An 8 kg battery stands on a robot's chassis plate. Something must hold its front end and, on the other side, carry the motor driver.

Datum: the battery's front face and the plate's top.
- The battery is 160 wide and 128 high, and its length varies by a millimetre or two. A foam pad, 150 × 24, squeezed to 2.7 thick, goes between, centred 62 up.
- The plate has two M5 threads, 45 either side of the middle and 18.7 ahead of the battery.
- The driver, 0.45 kg, has a base of 150 × 97, centred 62 up, with M4 fixings on 142 × 44. It needs 6 of air behind it.
- A deck closes the space 136 above the plate.

Braking presses the battery forward with 12 N. Quantity: 200 a year.

The loads are small and the two jobs share one upright face, so a bent angle serves: 1.9 mm DC01, laser cut, bent once and zinc plated.

The upright is 164 wide and 124 high. It backs the whole pad, covers the driver's base and stays 12 mm under the deck. The foot points forward, away from the battery, and is 26 long. Its two slots, 9 × 5.5, run fore and aft and give an M5 screw 2 mm either way. The panel is tightened before the battery goes in; a like angle behind the battery is then pushed up against it, which takes up the battery's length.

Four 7.1 mm holes on 142 × 44 take pressed-in M4 standoffs, which keep the air gap behind the driver. The driver's lower edge ends 13.5 mm above the plate, over the foot screws, so the panel is screwed down first and the driver follows.

The model, in build123d:

```python
"""End panel. Ahead of the battery; it carries the motor driver.

The origin is on the plate's top, at the middle of the upright's rear face, 2.7 ahead of the battery; y runs forward.
"""

from build123d import *

SHEET = 1.9
CLEAR = {3: 3.4, 4: 4.5, 5: 5.5, 6: 6.6, 8: 9}  # clearance holes for screws
DRIVER_STANDOFF_D = 7.1


def corners(x, y):
    return [(s * x, t * y) for s in (1, -1) for t in (-1, 1)]


PANEL_W = 164
PANEL_H = 124
PANEL_FOOT = 26
PANEL_MID = 62
PANEL_HOLES, PANEL_SLOT = [(-45, 16), (45, 16)], 9
DRIVER_HOLES = corners(71, 22)


def strip(line, t):
    """Section of bent sheet: one face follows the line, the metal lies on its left, inside radii are t."""
    line = [Vector(p) for p in line]
    lefts = [Vector(0, 0, 1).cross(b - a).normalized() for a, b in zip(line, line[1:])]
    mitres = [lefts[0], *((a + b) / (1 + a.dot(b)) for a, b in zip(lefts, lefts[1:])), lefts[-1]]
    other = [p + m * t for p, m in zip(line, mitres)]
    radii = [2 * t if a.cross(b).Z > 0 else t for a, b in zip(lefts, lefts[1:])]
    with BuildSketch(mode=Mode.PRIVATE) as section:
        with BuildLine():
            FilletPolyline(*line, radius=radii)
            FilletPolyline(*other, radius=[3 * t - r for r in radii])
            Line(line[0], other[0])
            Line(line[-1], other[-1])
        make_face()
    return section.sketch


def rounds(points, d):
    """Circles of one size, as a sketch."""
    with BuildSketch(mode=Mode.PRIVATE) as pattern:
        with Locations(*points):
            Circle(d / 2)
    return pattern.sketch


PANEL_FACE = Plane((0, SHEET, PANEL_MID), x_dir=(-1, 0, 0), z_dir=(0, 1, 0))


def battery_end(height):
    """An angle that presses a pad on the battery; the slots of the like angle behind the battery take up the pack's tolerance."""
    with BuildPart(mode=Mode.PRIVATE) as angle:
        extrude(Plane.YZ * strip([(0, height), (0, 0), (PANEL_FOOT, 0)], SHEET), PANEL_W / 2, both=True)
        with BuildSketch(), Locations(*PANEL_HOLES):
            SlotOverall(PANEL_SLOT, CLEAR[5], rotation=90)
        extrude(amount=SHEET, mode=Mode.SUBTRACT)
    return angle.part


with BuildPart() as panel:
    add(battery_end(PANEL_H))
    extrude(PANEL_FACE * rounds(DRIVER_HOLES, DRIVER_STANDOFF_D), -SHEET, mode=Mode.SUBTRACT)

result = panel.part
```
